- Sets the gap between a vehicle's top cover plate and the steel bearer below it, at a corner where a guide roller is screwed down.
- Origin on the roller's axis; x outward, y toward the vehicle's end.
- Bearer top to cover underside: 2.5 mm.
- The bearer has an M5 thread at (0, 0) for the roller and an M4 thread at (-32, -10) for the cover.
- Left of x = -20 the bearer's metal begins at y = -16. Its outer bend begins at x = 3.
- The lip of a neighbouring cover, 2 mm thick, slides into the same gap as far as y = 16 and must stay free.
- The cover plate ends at x = 13.
- Load: the roller screw clamps with about 3 kN through a 15.8 mm foot, over a 9 mm hole in the cover.
- Two corners are mirror images of the other two. 800 pieces a year.

This is a spacer, and the gap gives its thickness: 2.5 mm S235, laser-cut flat. Without it the screws would pull the cover down onto the sliding lip, which has only 0.5 mm to spare.

One pad spans both screws, from x = -40 to 5 and y = -16 to 12. That is one piece to place instead of two washers. It starts at the bearer's inner edge and stays 4 mm clear of the lip.

The holes are 5.5 and 4.5 mm, because the threads are in the bearer. About 107 mm² lies under the roller's foot, so 3 kN presses with 28 MPa.

A flat piece without countersinks can be turned over, so the same pad serves left and right corners. It is welded to the bearer before powder-coating and can't get lost when the cover comes off.

The model, in OpenSCAD:

```openscad
// Roller pad. About the roller's axis; the left one is the right one turned over.

$fn = 96;

ROLLER_SPOT = [188, 415];
DECK_CORNER_SCREW = [156, 405];
PAD_T = 2.5;
CLEAR_4 = 4.5;
CLEAR_5 = 5.5;
eps = 0.01;

screw = DECK_CORNER_SCREW - ROLLER_SPOT;

module rectangle(u0, u1, v0, v1, r) {
    translate([u0 + r, v0 + r])
        offset(r)
            square([u1 - u0 - 2 * r, v1 - v0 - 2 * r]);
}

module hole(d, spot = [0, 0]) {
    translate(spot)
        cylinder(d = d, h = PAD_T + 2 * eps, center = true);
}

difference() {
    linear_extrude(PAD_T, center = true)
        rectangle(screw[0] - 8, 5, screw[1] - 6, 12, 3);
    hole(CLEAR_5);
    hole(CLEAR_4, screw);
}
```
